A golf bag leans on this bracket, which folds about a joint at the top of the trolley's upright. From the middle of the joint's axis, x runs across the trolley, y outward to the bag and z up along the bag. An 8 mm pin lies along x. Round it, at x = ±39 mm, are the outer faces of two rings 60 mm across, which turn with the bracket and each have four bosses for 2.9 mm screws, at 18 mm radius and 45° to y. Washers of 16 mm on the pin bear inward at x = ±41. Two jaws that hug the bag straddle the bracket with 26.3 mm of room along z. Each swings on a 3 mm slotted spring pin at x = ±107, y = 153, and is stopped by another at x = ±103, y = 144; the pins must stay tight in the bracket. The bag bears at about y = 108 with 60 N, and 180 N over bumps, outdoors in all weathers. Build rate: 8,000 a year.

The load is small but the reach is long, so I want a stiff, light frame: two cheeks, two arms and a beam between them, moulded in PA6-GF30.

The cheeks are 4 mm thick and 62 mm across, enough to cover the rings. Recesses 2 mm deep bring the washers to x = ±41, and the screw heads are sunk by 1.8 mm, which leaves 0.6 mm of their 2.4 mm standing out. From the cheeks the frame narrows to 26 mm along z, which fits between the jaws' flanks.

The beam is 12 mm deep, with walls of about 3 mm and pockets that open toward the bag's foot, so water runs out. With 180 N in the middle of an 80 mm span, 3.6 N m over 570 mm³ gives about 6 MPa. A thin crossbar at y = 49 to 53 ties the arms together nearer the joint.

Each arm ends in a finger about 8 mm thick, with two 3 mm holes 10 mm apart for the jaw's pins. They are drilled to size after moulding, since holes left as cored would taper and hold the pins less well. The tool parts in the middle plane, with a slide for each cheek.

The part in build123d (millimetres):

```python
"""Yoke. X runs across the trolley, Y out from the knuckle, Z along the bag."""

import math
from build123d import *

DRAFT, RIB_DRAFT = 1, 0.6
WALL = 3
YOKE_HALF = 13
YOKE_CHEEK = (39, 43)
YOKE_CHEEK_R = 31
YOKE_SCREW_R = 18
YOKE_SCREW_ANGLE = 45
YOKE_SEAT = YOKE_CHEEK[1] - 2
UPPER_JAW_AT = (102, 141)
UPPER_JAW_ANGLE = 67
UPPER_JAW_PINS = (3, 13)
CLEAR = {2.9: 3.3, 3.5: 4, 4.2: 4.7, 4: 4.5, 5: 5.5, 6: 6.4, 8: 8.2}
CUT, KEEP = Mode.SUBTRACT, Mode.INTERSECT
SIDES = (1, -1)


def sin(angle):
    return math.sin(math.radians(angle))


def cos(angle):
    return math.cos(math.radians(angle))


def tan(angle):
    return math.tan(math.radians(angle))


def polar(radius, angle, centre=(0, 0)):
    return (centre[0] + radius * cos(angle), centre[1] + radius * sin(angle))


def oblong(x0, x1, y0, y1, radius=0):
    return [(x0, y0, radius), (x1, y0, radius), (x1, y1, radius), (x0, y1, radius)]


def both_halves(half):
    """Corners on the +y side, completed by their mirror images."""
    return [*half, *((p[0], -p[1], *p[2:]) for p in reversed(half) if p[1])]


def outline(corners, inset=0, z=0):
    """A closed wire through corners (x, y) or (x, y, radius), moved inward by inset."""
    points = [Vector(c[0], c[1], z) for c in corners]
    count = len(points)
    hand = math.copysign(1, sum(a.X * b.Y - b.X * a.Y for a, b in zip(points, points[1:] + points[:1])))
    rounds = []
    for k, corner in enumerate(corners):
        come, go = (points[k] - points[k - 1]).normalized(), (points[(k + 1) % count] - points[k]).normalized()
        turn = math.atan2(come.cross(go).Z, come.dot(go))
        inward = Vector(-come.Y - go.Y, come.X + go.X).normalized() * hand
        tip = points[k] + inward * (inset / math.cos(turn / 2))
        if len(corner) > 2 and corner[2]:
            radius = max(corner[2] - inset * math.copysign(1, turn * hand), 0.3)
            back = radius * abs(math.tan(turn / 2))
            rounds.append((tip - come * back, tip + (go - come).normalized() * (radius / math.cos(turn / 2) - radius), tip + go * back))
        else:
            rounds.append((tip,))
    edges = []
    for here, there in zip(rounds, rounds[1:] + rounds[:1]):
        edges += [Edge.make_three_point_arc(*here)] if len(here) == 3 else []
        edges.append(Edge.make_line(here[-1], there[0]))
    return Wire(edges)


def pad(corners, *levels):
    """An outline raised along Z through levels (z, inset): the insets give draft and chamfers."""
    if len(levels) == 2 and levels[0][1] == levels[1][1]:
        return Solid.extrude(Face(outline(corners, levels[0][1], levels[0][0])), (0, 0, levels[1][0] - levels[0][0]))
    return Solid.make_loft([outline(corners, inset, z) for z, inset in levels], ruled=True)


def drafted(z0, z1, angle=DRAFT, inset=0):
    """Levels for a pad that narrows from z0 to z1."""
    return (z0, inset), (z1, inset + abs(z1 - z0) * tan(angle))


def parted(half, angle=DRAFT, edge=0, inset=0):
    """Levels for a pad that is widest at z = 0 and half high each way, with a chamfered edge."""
    upper = [(half - edge, inset + (half - edge) * tan(angle))] + [(half, inset + half * tan(angle) + edge)] * bool(edge)
    return (*((-z, i) for z, i in reversed(upper)), (0, inset), *upper)


def turned(profile):
    """Corners (r, z) or (r, z, radius) revolved about Z."""
    return Solid.revolve(Plane.XZ * Face(outline(profile)), 360, Axis.Z)


def post(d, z0, z1, angle=DRAFT):
    """A round boss or core pin, d across at z0, narrowing toward z1."""
    return turned([(0, z0), (d / 2, z0), (d / 2 - abs(z1 - z0) * tan(angle), z1), (0, z1)])


def cross_hole(d, half, cast=False):
    """A hole through half each way along Z: as drilled, or as the two core pins of a die leave it."""
    if not cast:
        return post(d, -half - 1, half + 1, 0)
    mouth = d / 2 - 0.3
    return turned([(0, -half - 1), (mouth, -half - 1), (mouth - (half + 1) * tan(DRAFT), 0), (mouth, half + 1), (0, half + 1)])


class Pad(BasePartObject):
    def __init__(self, corners, *levels, mode=Mode.ADD):
        super().__init__(pad(corners, *levels), mode=mode)


CHEEKS = [Rot(0, turn, 0) for turn in (90, -90)]  # in the yoke: Z points outward
CHEEK_SCREWS = [cheek * Rot(0, 0, angle) for cheek, angle in zip(CHEEKS, (180 - YOKE_SCREW_ANGLE, YOKE_SCREW_ANGLE))]


def yoke_cheek_pins():
    """Each cheek's pivot hole with its seat and a shallow groove in the face, and its two screw holes."""
    inner, face = YOKE_CHEEK[0] - 0.3, YOKE_CHEEK[1]
    pin = lambda d, seat, deep: turned([(0, inner), (d / 2, inner), (d / 2, face - deep), (seat / 2, face - deep), (seat / 2 + 1, 190), (0, 190)])
    groove = pad(oblong(-4, 4, -YOKE_CHEEK_R + 4, 0, 1), (face - 1, 0), (190, -0.5))
    return [[clocked * pin(8.2, 16.6, face - YOKE_SEAT).fuse(Rot(0, 0, turn) * groove), *(clocked * Pos(s * YOKE_SCREW_R, 0) * pin(CLEAR[2.9], 6, 1.8) for s in SIDES)] for clocked, turn in zip(CHEEK_SCREWS, (180, 0))]


def finger(along, off):
    """A point of the yoke's finger that carries the jaw."""
    return polar(off, UPPER_JAW_ANGLE + 90, polar(along, UPPER_JAW_ANGLE, UPPER_JAW_AT))


def finger_pins():
    return [(s * x, y) for x, y in (finger(along, 0) for along in UPPER_JAW_PINS) for s in SIDES]


cast = False

inner, outer = YOKE_CHEEK
mirrored = lambda half: [*half, *((-p[0], *p[1:]) for p in reversed(half))]
rim = [(outer, -34), (outer, 30, 60), (50, 76, 90), (74, 112, 30), (99, 122, 14), (*finger(19, -4.2), 3), (*finger(19, 3.7), 3), (*finger(-1, 3.7), 2), (89, 139, 4), (72, 127, 3), (44, 108, 30)]
window = [(inner, -40), (inner, 45, 20), (35, 62, 20), (40, 96, 6)]
hollow = [(40.6, 48, 1), (43.2, 48, 1), (47.3, 77.3, 60), (72.2, 114.3, 30), (97, 124.5, 6), (103.8, 140, 0.8), (90, 136, 2), (73.6, 124.5, 3), (45, 105, 15), (38, 105), (38, 99.2), (43.5, 99.2, 2), (38, 62, 10)]
with BuildPart() as flank:
    with BuildSketch(Plane.YZ):
        Circle(YOKE_CHEEK_R)
        Polygon(*both_halves([polar(YOKE_CHEEK_R - 0.05, 70), (56, YOKE_HALF), (170, YOKE_HALF)]), align=None)
    extrude(amount=150, both=True)
with BuildPart() as pockets:
    Pad(hollow, *drafted(-YOKE_HALF - 4, YOKE_HALF - WALL, RIB_DRAFT))
    Pad([finger(along, off) for along, off in ((6.4, -1.7), (9.6, -1.7), (9.6, 1.2), (6.4, 1.2))], *drafted(-YOKE_HALF - 1, YOKE_HALF - WALL, RIB_DRAFT))
    Pad(oblong(1, 36, 99.2, 105, 1), *drafted(-YOKE_HALF - 2, YOKE_HALF - WALL, RIB_DRAFT))
    mirror(about=Plane.YZ)
with BuildPart() as yoke:
    Pad(mirrored(rim), *parted(34, RIB_DRAFT))
    add(flank.part, mode=KEEP)
    Pad(mirrored(window), *parted(35, -RIB_DRAFT), mode=CUT)
    Pad(oblong(-inner - 0.5, inner + 0.5, 49, 53), *drafted(0, 2.5 - YOKE_HALF))  # crossbar
    add(pockets.part, mode=CUT)
    add([pin for pins in yoke_cheek_pins() for pin in pins], mode=CUT)
    with Locations(*finger_pins()):
        add(cross_hole(3, YOKE_HALF, cast), mode=CUT)

result = yoke.part
```
